- Frees a pluggable module from its cage when a handle is pulled, then draws the module out. 50,000 a year.
- Datum: x from nose face, y from mid-plane, z from 2.9 mm below the housing's heat sink face.
- Two cage flaps reach up to 0.9 mm into the sides (y ±9.175), their ends at x 39.2. A 2 mm forward pull must lift them flush.
- Side grooves: 0.5 mm deep, 1.4 mm deep from x 25.3 on; z 4.1–10.1, up to x 39.2, with a central notch z 5.6–8.6 to x 42.2. Lips above and below can guide the part at |y| 7.8–8.4, z 3.6–10.75.
- Stops: rear face under the nose at x 6.9, z 0.3–0.9; front faces at x 34.8, above z 10.1.
- Return springs: 1.4 diameter, y ±7.85, z 7.1, from x 12.2 to 19.7 at rest; up to 5 N each.
- Soft plastic handle ahead of x −1.4, within |y| 7.15–9.15.
- Handle pull 30 N.

The groove must hold the strip and still leave 0.9 mm for the flap, so the part is 0.4 mm stainless steel 304, stamped and folded in a progressive die. Both arms and the bridge under the nose are one piece, so the flaps lift together.

Each arm dips 0.9 mm inward to receive a flap. Behind the dip, a ramp of about 27° rises to a rounded crest at x 41.2. A 2 mm pull brings the crest to the flap's end, flush with the side.

A lug is bent inward out of a window in each arm to meet the spring. Ears at the top and bottom run behind the housing's lips, so the arms cannot splay. The upper ears also meet the front stops.

Two eyes per prong lock the handle's plastic. Beside the window 3 × 0.4 mm remains. 15 N acts 0.8 mm off-centre: 15 / 1.2 + 15 × 0.8 / 0.08 = 163 MPa.

The part in CadQuery (millimetres):

```python
"""Latch slider."""

import math

import cadquery as cq

WIDTH, HEIGHT = 18.35, 8.5  # QSFP module, SFF-8661
SIDE = WIDTH / 2
SINK_Z = 2.9  # the face under the host's heat sink
LABEL_Z = SINK_Z + HEIGHT
NOSE_TOP = LABEL_Z + 1.6
NOSE_BOTTOM = 0.3
TIP = 73
STOP_X = TIP - 4.2  # QSFP stop face
SHOULDER_X = STOP_X - 29.6  # QSFP latch shoulders
PLAY = 0.1
STRIP, BEND_R, CORNER_R = 0.4, 0.4, 0.2
STROKE = 2
ARM_Z, ARM_H, TONGUE_H = 7.1, 5.8, 2.8
EAR_LOW = 3.7
EAR_TOP = 10.7
ARM_Y, HOLLOW = SIDE - STRIP / 2, 0.9  # the cage's flaps drop into the hollow
NOTCH_END = SHOULDER_X + 3
BRIDGE_X, BRIDGE_END, EAR_X, EAR_END = 1.4, 6.9, 36.8, SHOULDER_X - 0.2
WINDOW_X, WINDOW_END, WINDOW_H, LUG_X, LUG_H, LUG_Y = 18.9, 23, 2.8, 19.7, 1.4, 7.35
PRONG_Y, PRONG_Z = 8.25, 5.5
PRONG_X, ANCHOR_END, ANCHOR_Z, EYE_X, EYE_ZS, EYE_W, EYE_H = -5.8, -2.3, 2.8, -4, (4.6, 8.1), 2, 2.4  # inside the tab
JOGGLE_X, JOGGLE_END, RAMP_X, RAMP_END = -1.2, -0.2, 32.8, 36
BUMP_X, CREST_X, CREST_RISE = SHOULDER_X + 0.1, SHOULDER_X + STROKE, 0.08  # the bump lifts the cage's flap; its round crest arrives as the stroke ends
TUCK_L, TUCK = 0.65, 0.3
ARM_LINE = [(PRONG_X, PRONG_Y), (JOGGLE_X, PRONG_Y), (JOGGLE_END, ARM_Y), (RAMP_X, ARM_Y), (RAMP_END, ARM_Y - HOLLOW), (BUMP_X, ARM_Y - HOLLOW),
            (CREST_X, ARM_Y + CREST_RISE), (CREST_X + TUCK_L, ARM_Y - TUCK)]
LUG_LINE = [(WINDOW_X, ARM_Y), (LUG_X + STRIP / 2, ARM_Y), (LUG_X + STRIP / 2, LUG_Y)]
BRIDGE_LINE = [(-ARM_Y, SINK_Z), (-ARM_Y, NOSE_BOTTOM + STRIP / 2), (ARM_Y, NOSE_BOTTOM + STRIP / 2), (ARM_Y, SINK_Z)]


def patch(x0, x1, z0, z1):
    """A rectangle by its edges, through the width of one arm."""
    return cq.Workplane("XZ").center((x0 + x1) / 2, (z0 + z1) / 2).rect(x1 - x0, z1 - z0).extrude(-WIDTH)


def left_of(way):
    """The direction to the left of a direction."""
    return cq.Vector(-way.y, way.x, 0)


def strip_section(workplane, points, thickness, radius):
    """The section of a strip that is bent along a middle line."""
    points = [cq.Vector(x, y, 0) for x, y in points]
    start = points[0] + left_of((points[1] - points[0]).normalized()) * (thickness / 2)
    section = workplane.moveTo(start.x, start.y)
    for line in (points, points[::-1]):  # up the left side, back down the other
        for before, corner, after in zip(line, line[1:], line[2:]):
            way_in, way_out = (corner - before).normalized(), (after - corner).normalized()
            turn = math.copysign(1, way_in.cross(way_out).z)
            inward = (way_out - way_in).normalized()
            centre = corner + inward * ((radius + thickness / 2) / math.cos(way_in.getAngle(way_out) / 2))
            r = radius if turn > 0 else radius + thickness
            bend_start = centre - left_of(way_in) * (turn * r)
            bend_end = centre - left_of(way_out) * (turn * r)
            section = section.lineTo(bend_start.x, bend_start.y).threePointArc(centre - inward * r, bend_end)
        across = left_of((line[-1] - line[-2]).normalized()) * (thickness / 2)
        for end in (line[-1] + across, line[-1] - across):
            section = section.lineTo(end.x, end.y)
    return section.close()


top, bottom = ARM_Z + ARM_H / 2, ARM_Z - ARM_H / 2

outline = (
    patch(PRONG_X, ANCHOR_END, ANCHOR_Z, top)
    .union(patch(PRONG_X, BRIDGE_END, PRONG_Z, top))
    .union(patch(BRIDGE_X, EAR_END, bottom, top))
    .union(patch(EAR_X, EAR_END, EAR_LOW, EAR_TOP))
    .union(patch(EAR_X, NOTCH_END, ARM_Z - TONGUE_H / 2, ARM_Z + TONGUE_H / 2))
    .union(patch(BRIDGE_X, BRIDGE_END, -1, top))
    .cut(patch(WINDOW_X, WINDOW_END, ARM_Z - WINDOW_H / 2, ARM_Z + WINDOW_H / 2))
    .union(patch(BRIDGE_X, LUG_X - BEND_R, ARM_Z - LUG_H / 2, ARM_Z + LUG_H / 2))
    .edges("|Y")
    .filter(lambda e: abs(e.Center().x - LUG_X + BEND_R) > PLAY)
    .fillet(CORNER_R)
    .cut(patch(0, BRIDGE_END + 1, -2, SINK_Z))
)
eyes = (  # the tab's plastic runs through them
    cq.Workplane("XZ")
    .pushPoints([(EYE_X, z) for z in EYE_ZS])
    .slot2D(EYE_H, EYE_W, 90)
    .extrude(-WIDTH)
)
# the lug that the spring pushes
lug = strip_section(cq.Workplane("XY", origin=(0, 0, ARM_Z)), LUG_LINE, STRIP, BEND_R).extrude(LUG_H / 2, both=True)
bridge = strip_section(cq.Workplane("YZ", origin=(BRIDGE_X, 0, 0)), BRIDGE_LINE, STRIP, BEND_R).extrude(BRIDGE_END - BRIDGE_X)

slider = (
    strip_section(cq.Workplane("XY"), ARM_LINE, STRIP, BEND_R)
    .extrude(NOSE_TOP)
    .intersect(outline.cut(eyes))
    .union(lug)
    .mirror("XZ", union=True)
    .union(bridge)
)

result = slider
```
